- Joins an encoder's shaft to the rear of a hollow motor rotor, so that both run true.
- Rotor, from its rear face as datum: 28 mm bore, four M3 threads on a 36 mm circle.
- Encoder: male taper 1:10, 9.25 mm at a gauge line 23 mm behind the datum and 11 mm long ahead of it. A central M5 screw draws it in; its tip ends 18.3 mm ahead of the gauge line.
- During assembly a 46 mm bore passes over the piece while the rotor may lie 0.4 mm off centre.
- Carries about 0.2 kg of encoder at 1,750 rpm, in a dry closed space.
- 2,500 a year.

Concentricity is the whole job, so the piece is turned from C45 bar: shank and taper first, then the spigot true to them. Four holes are drilled in a jig.

A 27.96 mm spigot, 3 mm long, centres it in the rotor's bore with 0.04 mm of play. The flange is 43 mm across, which leaves 1.5 mm all round inside the 46 mm bore and still holds the 36 mm screw circle. At 4 mm thick it takes M3 screws through 3.4 mm holes.

The shank is 16 mm across and ends at the gauge line, 23 mm out. That leaves 3.4 mm of wall round the taper, just inside its chamfered mouth. The taper is 12 mm deep, so the encoder's 11 mm nose seats on the cone and not on the floor. Below the floor an M5 thread, 10 mm deep, gives the screw about 6 mm of grip.

The part in FreeCAD (millimetres):

```python
"""Encoder stub."""

import FreeCAD as App
import Part
from FreeCAD import Vector
from math import cos, radians, sin, tan

DRAFT = 0.5  # default angle of lean(), in degrees; not used on this piece
LEAD = 0.5
SLIP = 0.04  # comes off each spigot's diameter
HUB_BORE_D = 28
STUB_FLANGE_D, STUB_FLANGE_T, STUB_SPIGOT_L, STUB_PCD = 43, 4, 3, 36
STUB_D, STUB_L, TAPER_D, TAPER, TAPER_L = 16, 23, 9.25, 0.1, 12
PITCH = {2.5: 0.45, 3: 0.5, 4: 0.7, 5: 0.8, 6: 1, 8: 1.25}
TAP_DRILL = {2.5: 2.05, 3: 2.5, 4: 3.3, 5: 4.2, 6: 5, 8: 6.8}
CLEARANCE = {2.5: 2.9, 3: 3.4, 4: 4.5, 5: 5.5, 6: 6.6}
DRILL_POINT = 140
STUB_TAP = (5, 10)


def polar(r, angle):
    return (r * cos(radians(angle)), r * sin(radians(angle)))


def lean(length, angle=DRAFT):
    return length * tan(radians(angle))


def four(x, y):
    return [(x, y), (-x, y), (-x, -y), (x, -y)]


def drill_depth(size, depth):
    """Full-diameter depth of the hole under a blind thread."""
    return round(depth + 1.6 * PITCH[size], 1)


STUB_SCREWS = four(*polar(STUB_PCD / 2, 45))
STUB_SPIGOT_R = (HUB_BORE_D - SLIP) / 2
STUB_FRONT = [(STUB_SPIGOT_R - LEAD, -STUB_SPIGOT_L), (STUB_SPIGOT_R, LEAD - STUB_SPIGOT_L), (STUB_SPIGOT_R, 0),
              (STUB_FLANGE_D / 2 - 0.3, 0), (STUB_FLANGE_D / 2, 0.3)]
STUB_REAR = [(STUB_D / 2 - LEAD, STUB_L), (STUB_D / 2, STUB_L - LEAD), (STUB_D / 2, STUB_FLANGE_T + 2), (STUB_D / 2 + 2, STUB_FLANGE_T),
             (STUB_FLANGE_D / 2 - 0.3, STUB_FLANGE_T), (STUB_FLANGE_D / 2, STUB_FLANGE_T - 0.3)]
STUB_TAPER = [(TAPER_D / 2 + 0.3, STUB_L), ((TAPER_D - 0.3 * TAPER) / 2, STUB_L - 0.3), ((TAPER_D - TAPER_L * TAPER) / 2, STUB_L - TAPER_L)]


def section(*corners):
    """A half section to revolve about Z."""
    points = [Vector(x, 0, z) for x, z in corners]
    return Part.Face(Part.makePolygon(points + points[:1]))


def drilled(d, depth):
    """A blind hole below z = 0, with the drill's point."""
    half = section((0, 0), (d / 2, 0), (d / 2, -depth), (0, -depth - lean(d / 2, 90 - DRILL_POINT / 2)))
    return half.revolve(Vector(0, 0, 0), Vector(0, 0, 1), 360)


def tapped(size, depth):
    """A blind thread below z = 0, over its drilled hole."""
    thread = Part.makeCylinder(size / 2, depth, Vector(0, 0, -depth))
    return thread.fuse(drilled(TAP_DRILL[size], drill_depth(size, depth))).removeSplitter()


floor = STUB_TAPER[-1][1]
half = section((0, -STUB_SPIGOT_L), *STUB_FRONT, *STUB_REAR[::-1], *STUB_TAPER, (0, floor))
stub = half.revolve(Vector(0, 0, 0), Vector(0, 0, 1), 360)
stub = stub.cut(tapped(*STUB_TAP).translated(Vector(0, 0, floor)))
for x, y in STUB_SCREWS:
    stub = stub.cut(Part.makeCylinder(CLEARANCE[3] / 2, STUB_FLANGE_T, Vector(x, y, 0)))

result = stub.removeSplitter()
Part.show(result)
```
